Each of six gripping heads on a robot lifts a 15 kg yarn bobbin from inside its tube, which has a bore of 66 mm or more. This part is the hollow stem between the head's air cylinder and its rubber ring. Counted downwards from the cylinder's end face, which has four M6 screws coming through on a 56.5 mm square, the ring sits at 203 mm and is pressed up against the stem with 1,700 N. A 20 mm draw rod slides 6 mm through the middle, with a cross hole 62 mm down where a 6 mm bar must hold it during assembly. A collar with a 60 mm bore clamps on from 99 to 157 mm. Tubes rub along the stem all day. We need 6,000 a year.

The stem has to enter a 66 mm tube and fit the collar, so it is 59.8 mm thick, with a 20.2 mm bore that guides the draw rod. Pressed with 1,700 N, its 2,490 mm² see under 1 MPa, so aluminium is enough and keeps the tool light.

At the top it widens to a 150 mm flange, 26 mm thick, which leaves room for M6 threads 14 mm deep without breaking through. Turned from solid bar, three quarters of the metal would become chips. At 6,000 a year a forged blank in 6061 pays, and turning finishes it.

An 8 mm hole crosses the stem at 62 mm, wider than the 6 mm bar so that it finds the rod's hole easily. The surface is left bare, so its wear from the rubbing tubes is to be tested.

CAD program (FreeCAD, mm):

```python
"""Head sleeve, drawn upside down: z = 0 is the face on the air cylinder, and z grows toward the rubber ring."""

import math
import FreeCAD as App
import Part
from FreeCAD import Vector

LEAD_IN = 0.7
WIDE_PLAY = 0.2
PITCH = {3: 0.5, 4: 0.7, 5: 0.8, 6: 1, 8: 1.25, 10: 1.5, 12: 1.75, 16: 2, 20: 2.5}
AHEAD = Vector(1, 0, 0)


def grid_of(dx, dy):
    return [(i * dx / 2, j * dy / 2) for i in (-1, 1) for j in (-1, 1)]


def tap(x, y, d, depth):
    """The cutter of a tapped hole that goes up from z = 0."""
    pitch = PITCH[d]
    drilled = depth + math.ceil(3 * pitch)
    core = (d - pitch) / 2
    thread = Part.makeCylinder(d / 2, depth + 1, Vector(x, y, -1))
    drill = Part.makeCylinder(core, drilled, Vector(x, y, 0))
    tip = Part.makeCone(core, 0, 0.6 * core, Vector(x, y, drilled))
    return thread.multiFuse([drill, tip]).removeSplitter()


HEAD_HOLES = grid_of(56.5, 56.5)
SLEEVE_L = 203
SLEEVE_FLANGE = 26
SLEEVE_FLANGE_D = 150
NECK_D = 60
DRAW_ROD_D = 20
TOMMY_Z, TOMMY_D = 62, 6.5  # a 6 mm bar through sleeve and draw rod holds the rod while its threads are tightened or undone

flange = Part.makeCylinder(SLEEVE_FLANGE_D / 2, SLEEVE_FLANGE)
neck = Part.makeCylinder((NECK_D - WIDE_PLAY) / 2, SLEEVE_L - SLEEVE_FLANGE, Vector(0, 0, SLEEVE_FLANGE))
bore = Part.makeCylinder((DRAW_ROD_D + 0.2) / 2, SLEEVE_L + 2, Vector(0, 0, -1))
sleeve = flange.fuse(neck).removeSplitter().cut(bore)

# a lead-in on each outside corner, but not at the root of the neck
corners = [
    e for e in sleeve.Edges
    if isinstance(e.Curve, Part.Circle)
    and not (abs(e.CenterOfMass.z - SLEEVE_FLANGE) < 0.01 and e.Curve.Radius < NECK_D / 2)
]
sleeve = sleeve.makeChamfer(LEAD_IN, corners)

for x, y in HEAD_HOLES:
    sleeve = sleeve.cut(tap(x, y, 6, 14))
sleeve = sleeve.cut(Part.makeCylinder((TOMMY_D + 1.5) / 2, NECK_D + 2, Vector(-NECK_D / 2 - 1, 0, TOMMY_Z), AHEAD))

result = sleeve
Part.show(result)
```
